In a small car's steering, this rod joins the rack to the arm of one front wheel and pushes or pulls with 889 N, or 1,780 N when the motor stalls. At both ends it meets a bought rod end with a right-hand M10 female thread 20 mm deep, whose shank ends 43 mm from its ball's centre and is locked by a 5 mm thin nut; the two ball centres stand 181 mm apart, and the length must allow at least 3 mm of adjustment either way to set the wheels straight. It lies open to spray, and six a year are required.

Between the two shanks there are 181 − 86 = 95 mm. The rod enters each by 16 mm, which makes it 127 mm long.

Each thread is 26 mm: 16 in the rod end, 5 under the nut and 5 spare. The rod ends can go 4 mm further in before their threads run out, or several millimetres out with more than 10 mm still engaged. That covers the adjustment.

Mild steel is enough. The M10 core of 52 mm² sees 1,780 / 52 = 34 MPa. Against buckling, even a rod as thin as that core over all 181 mm has an Euler load of about 13.8 kN, more than the 12 kN at which the core yields.

So I turn it from 12.7 mm bright bar and leave the middle 75 mm at full diameter. Bare steel would rust in the spray, so the finished rod is zinc-plated, 8 µm thick; threads cut to 6g leave room for that. Both threads are right-handed, so the length is set by half turns of one rod end, 0.75 mm a step. That is coarse, but it needs no left-hand parts.

The model, in CadQuery:

```python
"""Tie rod."""

import cadquery as cq

KINGPIN_X = 355
RACK_EYE = 150
ARM_IN = 24
ROD_END_L = 43
TIE_SPAN = KINGPIN_X - ARM_IN - RACK_EYE
TIE_ROD = [(10, 26), (12.7, TIE_SPAN - 2 * ROD_END_L - 20), (10, 26)]


def length_of(profile):
    return sum(length for _, length in profile)


(end_d, end_length), (body_d, body_length), _ = TIE_ROD

ends = (
    cq.Workplane("XY")
    .circle(end_d / 2)
    .extrude(length_of(TIE_ROD))
    .edges("%CIRCLE")
    .chamfer(0.5)
)

body = (
    cq.Workplane("XY")
    .workplane(offset=end_length)
    .circle(body_d / 2)
    .extrude(body_length)
    .edges("%CIRCLE")
    .chamfer(0.5)
)

result = body.union(ends)
```
